Under the sensor stand of our inspection robot hangs a slip ring, in the open between four posts. Design the shield that keeps splashing water off it and out of the lead hole in the deck below.

Heights are from the deck's top. A foam ring lies on the deck, 69 mm outside and 2 mm high when pressed. The stand's plate has its underside at 90 mm, with a round spigot below it, 60.7 mm in diameter and 3 mm long, to centre your part. The four posts are 10 mm thick on an 80 mm circle and carry all the weight. The widest thing inside is a 48 mm flange.

Only the foam's pressure acts on it, and the odd stone. 5 a year.

A length of round tube does the whole job, sawn to size, deburred by tumbling and bedded in sealant under the plate. Aluminium 6061 is a usual tube alloy and shrugs off stones that would crack a thin plastic shell.

The tube is 65 mm outside with a 2 mm wall. Its 61 mm bore slips over the 60.7 mm spigot, which centres it. The bore of stock tube can be out by more than these 0.3 mm, so try it on the spigot and, if it binds, bore out the top 4 mm to 61 mm. Outside, it stays 2.5 mm clear of the posts, and inside there are 6.5 mm round the 48 mm flange.

The length is 90 - 2 = 88 mm, from the plate's underside to the pressed foam. The posts set the height, so the tube only presses the foam and carries nothing. Its lower edge lands 2 mm inside the foam's rim. Both cuts must be square, or the foam is pressed on one side only. The foam seals only the lower end: at the upper one metal meets metal and water can creep in, so lay a bead of sealant round the spigot before the tube goes on.

The part in CadQuery (millimetres):

```python
"""Pedestal sleeve. Keeps water off the slip ring and out of the deck's hole.

z = 0 is its lower edge, 2 mm above the deck's top. DECK_Z and PLATE_Z are heights above the ground.
"""

import cadquery as cq

DECK_T = 4
DECK_Z = 277
DECK_TOP = DECK_Z + DECK_T
PLATE_Z = 371
SLEEVE_D = 65
SLEEVE_WALL = 2
SLEEVE_SEAL_SET = 2


def make_ring(bore, outside, height):
    return cq.Workplane("XY").circle(outside / 2).circle(bore / 2).extrude(height)


result = make_ring(SLEEVE_D - 2 * SLEEVE_WALL, SLEEVE_D, PLATE_Z - DECK_TOP - SLEEVE_SEAL_SET)
```
